- The part closes the top of an upright hinge and holds up the arm that hangs below it.
- Heights are from the cap's underside, on the hinge axis.
- A hollow pin ends in a thread M15 x 1, usable from 1.5 to 6.5. Below the thread it is 17 across, with a shoulder at -0.5 for the cap to be tightened against.
- A needle thrust bearing, 30 across, has its top at -0.5. The fixed eye round it, an octagon 48 across flats, has its top at -1.5 and must not be touched.
- Inside the pin, the head of an adjusting screw reaches up to 7.0. Five disc springs, 14 across, stand on it. They are 5.5 high when free, must be held at 4.5, and then push up with 700 N.
- A 5 mm hexagon key must reach that screw with the cap in place.
- Hanging load 150 N. The pin and cap swing through 180° under it and must not work loose.
- 300 a year, for dusty indoor use.

The cap is both nut and spring housing. Milled 6061 suits it, as thread, bore and key hole all come from one side in one clamping.

Five springs at 4.5 on a head at 7.0 put the roof at 11.5. With a height of 13, the roof is 1.5 thick. The top disc bears on it with its outer rim, so the 700 N shears it at the wall: 700 / (π × 14.2 × 1.5) = 10 MPa. The bore of 14.2 guides the discs.

A boss 30 across and 0.5 high is tightened onto the pin's shoulder, which sets the roof's height, and bears on the thrust bearing. The octagon stays 1.5 clear of the eye. That gap is open to dust, so the bearing is packed with grease. The octagon is 46 across flats, so it takes a spanner, and its corners pass the eye's flats by at most 0.9. The key hole is 6.5, against 5.8 over the key's corners. An M4 set screw through one flat locks the cap on the pin's thread.

The part in CadQuery (millimetres):

```python
"""Hinge cap."""

from math import sqrt

import cadquery as cq

THRUST_D = 30
CAP_AF = 46
CAP_H = 13
CAP_THREAD, CAP_THREAD_L, CAP_BOSS, KEY_HOLE = 15, 7, 0.5, 6.5
CAP_LOCK_Z = 4.5
DRAG_DISC = (7.2, 14, 0.8, 0.9)
DRAG_GUIDE = DRAG_DISC[1] + 0.2  # the core of the cap's thread guides the greased discs

CAP_TAP = CAP_THREAD_L + 2
CAP_ROOF = CAP_TAP + 3 - CAP_BOSS

cap = (
    cq.Workplane("XY")
    .rect(CAP_AF, CAP_AF)
    .extrude(CAP_H)
    .edges("|Z")
    .chamfer(CAP_AF / (2 + sqrt(2)))  # a regular octagon
    .faces(">Z")
    .edges()
    .chamfer(1)
)
boss = cq.Workplane("XY").circle(THRUST_D / 2).extrude(-CAP_BOSS)
cap = cap.union(boss)  # bears on the pin's shoulder and the thrust bearing

thread = cq.Workplane("XY", origin=(0, 0, -CAP_BOSS)).circle(CAP_THREAD / 2).extrude(CAP_TAP)
guide = cq.Workplane("XY").circle(DRAG_GUIDE / 2).extrude(CAP_ROOF)
key_hole = cq.Workplane("XY").circle(KEY_HOLE / 2).extrude(CAP_H)  # a 5 mm key reaches the lift screw here
lock = cq.Workplane("XZ", origin=(0, 0, CAP_LOCK_Z)).circle(2).extrude(-CAP_AF)  # lock screw

result = cap.cut(thread).cut(guide).cut(key_hole).cut(lock)
```
